Design the lever that takes the smallest ring weight off a balance's hanger and lowers it again. There are two in each balance, for a 10 g ring and a 1 g hoop: 4,000 a year.

Datum: the axis of its 3.95 mm pivot pin. The ring's centre is 98 mm away and level with the pin; its mean radius is 18 mm. The ring rests in a carrier whose underside is 6 mm lower, with one arm pointing at the pin. The hanger's rod, 5.5 mm across flats, passes through the middle.

A cam turns 20 mm from the pin towards the ring, 10 mm below it. Its radius changes from 9.3 to 11.4 mm, and it covers 7.5 to 15.3 mm to one side of the ring's centre. The next lever's legs lie 18.6 mm to either side.

The ring must rise at least 1.5 mm. With the ring down, the lever must stay clear while the hanger moves 1.5 mm either way.

The lever has to reach round the hanger's rod and hold a ring at three points, so I fold it as a hairpin from 1.5 mm stainless 304. Its legs are 24 mm apart, which puts one of them over the cam.

A lift of 2.1 mm at 20 mm turns the lever about 6°. The first 2.6° are free travel: the near supports start 3.8 mm below the ring, more than the hanger's 1.5 mm. The remaining 3.4° raise the ring by almost 5 mm at its nearest seat.

Two vees on the legs and a flat finger at the far end then meet the ring together. The vees locate it, and the finger only supports.

The legs arch over the cam and then run 21.5 mm below the ring's seat. They need that depth, because the far end rises 12 mm and must still pass under the carrier. The pivot holes are drilled after folding, so they line up.

The part in FreeCAD (millimetres):

```python
"""Lifter A. The origin is the ring's centre, level with its seat; the pivot pin's axis lies at y = -98, z = 0."""

import FreeCAD as App
import Part
from FreeCAD import Vector
from math import radians, sqrt, tan

RING_RADII = (18, 26, 36, 45)
CAM_Y = -78
PIVOT_Y = -98
PIVOT_RISE = 10
LEGS = [12 + 6.6 * i for i in range(4)]
LEVER_T = 1.5
LEVER_BEND = 4
TAKE_UP = 2.6
CAM_RADII = (9.3, 11.5, 13.7, 15.9)
SPIDER_DROP = 6


def make_lever(i):
    """A hairpin that arches over its cam. Two vees and a flat finger meet the ring together, after TAKE_UP degrees."""
    r, leg, half = RING_RADII[i], LEGS[i], LEVER_T / 2
    top, bottom = -SPIDER_DROP - 15.5, -SPIDER_DROP - 20
    gap = lambda y: (y - PIVOT_Y) * tan(radians(TAKE_UP))
    outer = lambda h: -sqrt((r + h) ** 2 - (leg - half) ** 2)
    inner = lambda h: -sqrt((r - h) ** 2 - (leg + half) ** 2)
    vee, land, drop, nose = 2.5, 0.6, gap(outer(0)), CAM_RADII[i] - PIVOT_RISE + 1.5

    def block(offset, radius):
        """A block with two round corners, its faces this far out from the centre line of the sheet."""
        box = Part.makeBox(
            2 * (leg + offset), r + offset - (PIVOT_Y - 5), 40, Vector(-leg - offset, PIVOT_Y - 5, bottom)
        )
        corners = [e for e in box.Edges if e.BoundBox.ZLength > 1 and e.BoundBox.YMin > 0]
        return box.makeFillet(radius, corners)

    hairpin = block(half, LEVER_BEND + LEVER_T).cut(block(-half, LEVER_BEND))

    width = 2 * (leg + 2)
    x = -width / 2
    across = Vector(width, 0, 0)

    def profile(points):
        """A side profile of (y, z) points, extruded across the lever."""
        outline = Part.makePolygon([Vector(x, y, z) for y, z in points + points[:1]])
        return Part.Face(outline).extrude(across)

    side = profile([
        (PIVOT_Y - 4.5, -4.5), (PIVOT_Y + 2, -4.5), (PIVOT_Y + 8, 9), (-64, 9), (-58, 2), (-58, bottom), (r + 5, bottom),
        (r + 5, top), (-51, top), (-51, 4), (-61, 15), (PIVOT_Y + 4, 15), (PIVOT_Y - 4.5, 5),
    ])
    side = side.makeFillet(2, [e for e in side.Edges if e.BoundBox.XLength > 1])

    tip = Part.Arc(
        Vector(x, CAM_Y - 1.5, nose), Vector(x, CAM_Y, nose - 1.5), Vector(x, CAM_Y + 1.5, nose)
    ).toShape()
    shank = Part.makePolygon([
        Vector(x, CAM_Y + 1.5, nose), Vector(x, CAM_Y + 1.5, 11), Vector(x, CAM_Y - 1.5, 11), Vector(x, CAM_Y - 1.5, nose),
    ])
    cam_nose = Part.Face(Part.Wire([tip] + shank.Edges)).extrude(across)

    vees = profile([
        (outer(vee) - land, top), (inner(vee) + land, top), (inner(vee) + land, vee - drop), (inner(vee), vee - drop), (inner(0), -drop),
        (outer(0), -drop), (outer(vee), vee - drop), (outer(vee) - land, vee - drop),
    ])
    finger = Part.makeBox(6, LEVER_T, 0.3 - gap(r) - top, Vector(-3, r - half, top))
    pivot = Part.makeCylinder(2, width, Vector(x, PIVOT_Y, 0), Vector(1, 0, 0))

    return hairpin.common(side.multiFuse([cam_nose, vees])).fuse(finger).cut(pivot).removeSplitter()


result = make_lever(0)
Part.show(result)
```
